We need the cross plate at the front of a driverless pallet vehicle's chassis, 30 a year. It ties the two side plates, whose inner faces are 652 mm either side of the centre line. It also takes part of the steered wheel's load.

Heights are from the floor. Two 12.7 mm thick wings meet its rear face at 442 to 455 mm, each from 135 to 345 mm off centre. Each brings up to 4 kN upward. A 110 mm wide scanner shelf, centred 435 mm to the left, has its top face at 270 mm and hangs from this plate. Three bumper ribs end just in front and pass on knocks between 280 and 455 mm.

Behind it a gearbox swivels. Low down, around 150 mm, it comes within 3 mm of the plane of the rib ends; between 306 and 366 mm it stays 17 mm behind that plane. Indoor use, dry.

The wings push upward between two side plates, so this is a beam on edge. A plain rectangle of 7.94 mm S355, laser-cut, does that without a fold. It is 1,304 mm long and fits between the side plates for welding.

The lower edge is at 270 mm, where the scanner shelf is welded on. Further down the gearbox would swing into the plate. The upper edge is at 455 mm, level with the wings' tops, so the wings can be welded to the rear face. That gives 185 mm of depth.

With 4 kN at 240 mm either side of centre, the bending moment is 4,000 × (652 − 240) = 1.65 kN m. The section modulus is 7.94 × 185² / 6 = 45,300 mm³, so the stress is 36 MPa. The plate needs no holes, because every neighbour is welded or simply bears on it. It is powder coated with the chassis.

The part in CadQuery (millimetres):

```python
"""Nose plate."""

import cadquery as cq

T8 = 7.94
HALF = 660
INSIDE = HALF - T8
NOSE_PLATE_Z = (270, 455)


result = cq.Workplane("XY").box(
    2 * INSIDE, T8, NOSE_PLATE_Z[1] - NOSE_PLATE_Z[0], centered=(True, False, False)
).translate((0, 0, NOSE_PLATE_Z[0]))
```
